Three wound rings in a power supply are each bolted to a deck by one central M5 bolt, tightened to 1 N·m. Design the piece under the bolt's head that spreads its force over the ring; one design should serve all three, which makes 1,800 a year.

Between your piece and the winding lies a soft pad, 76 mm across and 2 mm thick. The flat tops of the rings run from 35 to 60 mm, 40 to 61 mm and 47 to 72 mm in diameter. Nothing supports the middle. The bolt is earthed and the windings are live, so stay at least 5 mm inside the pad's edge. Dry air, up to 100 °C at the ring.

A bolt at 1 N·m pulls with roughly 1 / (0.2 × 0.005) = 1,000 N, and the piece must carry that from the hole in its middle out to the ring.

I choose a flat disc of 5052 aluminium, laser cut, 60 mm across with a 5.5 mm hole. Sixty millimetres covers the smallest ring's flat top fully, nearly all of the next and half the width of the largest. It also leaves 8 mm of pad showing all round as insulation.

Thickness follows from bending across a diameter. With the load at the rim, half the force acts 19 mm out: 500 × 19 = 9,500 N·mm. On a section 54.5 mm wide and 5 mm thick that averages 42 MPa, which leaves room for the peak beside the hole. At 2 mm it would be about 260 MPa, beyond the alloy's yield.

CAD program (CadQuery, mm):

```python
"""Clamp disc."""

import cadquery as cq

CLEAR = {3: 3.4, 4: 4.5, 5: 5.5}
DISC_D = 60
DISC_T = 5

outside = DISC_D
bore = CLEAR[5]
height = DISC_T

result = (
    cq.Workplane("XY")
    .circle(outside / 2)
    .circle(bore / 2)
    .extrude(height)
)
```
